Please design the rod that also acts as the piston's nut in a double-rod air cylinder. It screws on to the front rod, clamps two aluminium piston discs, and leaves through the rear cap.

From its clamping face, z = 0, outward:
- the front rod's 7.97 mm pilot enters to z = 2.5, followed by an M8 x 1 stud whose tip is at z = 15.5;
- the discs' bores are chamfered to 8.6 mm at the face;
- the cap's outer face is at z = 78 with this rod home, and z = 18 with it out; at the hardest end impact the piston's buffer gives, and the rod goes 0.7 mm further;
- the bush bore is 12.02 mm, and a seal with a wiper rubs on the rod.

The outer end is a male M10 x 1.25, 19 mm long including thread runout. Fitters hold it with a 10 mm spanner, whose grip must stay out of the wiper. The joint is tightened to 10 N m. Indoor air, at times damp; 5,000 a year.

As the nut is also a running surface, I use 420 stainless, turned from bright bar and ground to 11.97 mm for the bush and seal.

The joint is a stepped hole. Its first 3 mm is a plain 8 mm seat for the pilot, which keeps the rods in line better than a thread can. The M8 x 1 thread follows to 17.5 mm, 2 mm past the stud's tip, and the 7 mm core is drilled to 20.5 mm so that the tap has room.

The wall round the thread is 2 mm. The clamp force is 10 / (0.2 × 0.008) = 6.2 kN; on the 47 mm² clamping face that is about 132 MPa. A 60 degree cone at the mouth, 8.6 mm wide, takes the lathe's centre and leads the pilot in. It matches the discs' chamfer, so no clamping face is lost.

Outside, 84 mm of running length puts the shoulder 6 mm beyond the cap at home. The 5 mm flats therefore start 1 mm outside the cap, and stay clear of the wiper even when the buffer gives its 0.7 mm.

CAD program (build123d, mm):

```python
"""Rear rod."""

from math import radians, tan
from build123d import *

STROKE = 60
ROD_D = 12
EDGE = 0.2  # broken edge round the clamping face
BARREL_L = 76
CAP_T = 14.5
DRILL_POINT = 0.3  # length of a 118 degree point, in diameters
HUB_H = 4.5
ROD_GROUND_D = ROD_D - 0.03  # f7, as the bushes ask
ROD_HOME = 6  # shoulder beyond the cap, rod home
ROD_L = BARREL_L / 2 + CAP_T + ROD_HOME + STROKE / 2 - HUB_H
END_D = 10  # M10 x 1.25 rod end, ISO 21287
END_L = 19
END_CHAMFER = 1.1
END_RELIEF_D = 8.2
END_RELIEF_W = 2  # its floor; the thread starts with a 45 degree flank
SHOULDER_CHAMFER = (0.35, 0.6)  # across and along, for the rod seal to ride over
FLATS = 10  # for a 10 mm spanner
FLATS_L = 5  # they stay out of the wiper when the buffer gives
STUD_D = 8
STUD_PITCH = 1
JOINT_CORE_D = STUD_D - STUD_PITCH
JOINT_THREAD_L = 17.5
JOINT_CORE_DEPTH = 20.5
JOINT_MOUTH_D = 8.6
CENTRE_ANGLE = 60
FROM_BASE = (Align.CENTER, Align.CENTER, Align.MIN)


def half_section(*points):
    """A closed outline of (diameter, z) points, to be revolved about z; a third number rounds that corner."""
    with BuildSketch(Plane.XZ) as section:
        with BuildLine():
            Polyline(*[(d / 2, z) for d, z, *_ in points], close=True)
        make_face()
        for d, z, radius in (point for point in points if len(point) == 3):
            fillet(section.vertices().sort_by_distance((d / 2, z))[0], radius)
    return section.sketch


def centre_hole(d, z=0):
    """Half section of a lathe centre's cone, from z along +z."""
    return half_section((0, z), (d, z), (0, z + d / 2 / tan(radians(CENTRE_ANGLE / 2))))


def drilled(d, depth, z=0):
    """Half section of a blind hole with its point, from z along +z."""
    return half_section((0, z), (d, z), (d, z + depth), (0, z + depth + DRILL_POINT * d))


def rod_section():
    """What both rods share: the running surface, the relief and the threaded end."""
    across, along = SHOULDER_CHAMFER
    tip = ROD_L + END_L
    return half_section((0, 0), (ROD_GROUND_D - 2 * EDGE, 0), (ROD_GROUND_D, EDGE), (ROD_GROUND_D, ROD_L - along), (ROD_GROUND_D - 2 * across, ROD_L),
                        (END_RELIEF_D, ROD_L), (END_RELIEF_D, ROD_L + END_RELIEF_W), (END_D, ROD_L + END_RELIEF_W + (END_D - END_RELIEF_D) / 2),
                        (END_D, tip - END_CHAMFER), (END_D - 2 * END_CHAMFER, tip), (0, tip))


def spanner_flats():
    with BuildSketch(Plane.XY.offset(ROD_L - FLATS_L)) as flats:
        with GridLocations(FLATS + ROD_D, 0, 2, 1):
            Rectangle(ROD_D, ROD_D)
    return flats.sketch


with BuildPart() as rod:
    revolve(rod_section(), Axis.Z)
    extrude(spanner_flats(), FLATS_L, mode=Mode.SUBTRACT)
    # Seat for the front rod's pilot, and the tapped hole for its stud
    revolve(drilled(JOINT_CORE_D, JOINT_CORE_DEPTH), Axis.Z, mode=Mode.SUBTRACT)
    Cylinder(STUD_D / 2, JOINT_THREAD_L, align=FROM_BASE, mode=Mode.SUBTRACT)
    revolve(centre_hole(JOINT_MOUTH_D), Axis.Z, mode=Mode.SUBTRACT)

result = rod.part
```
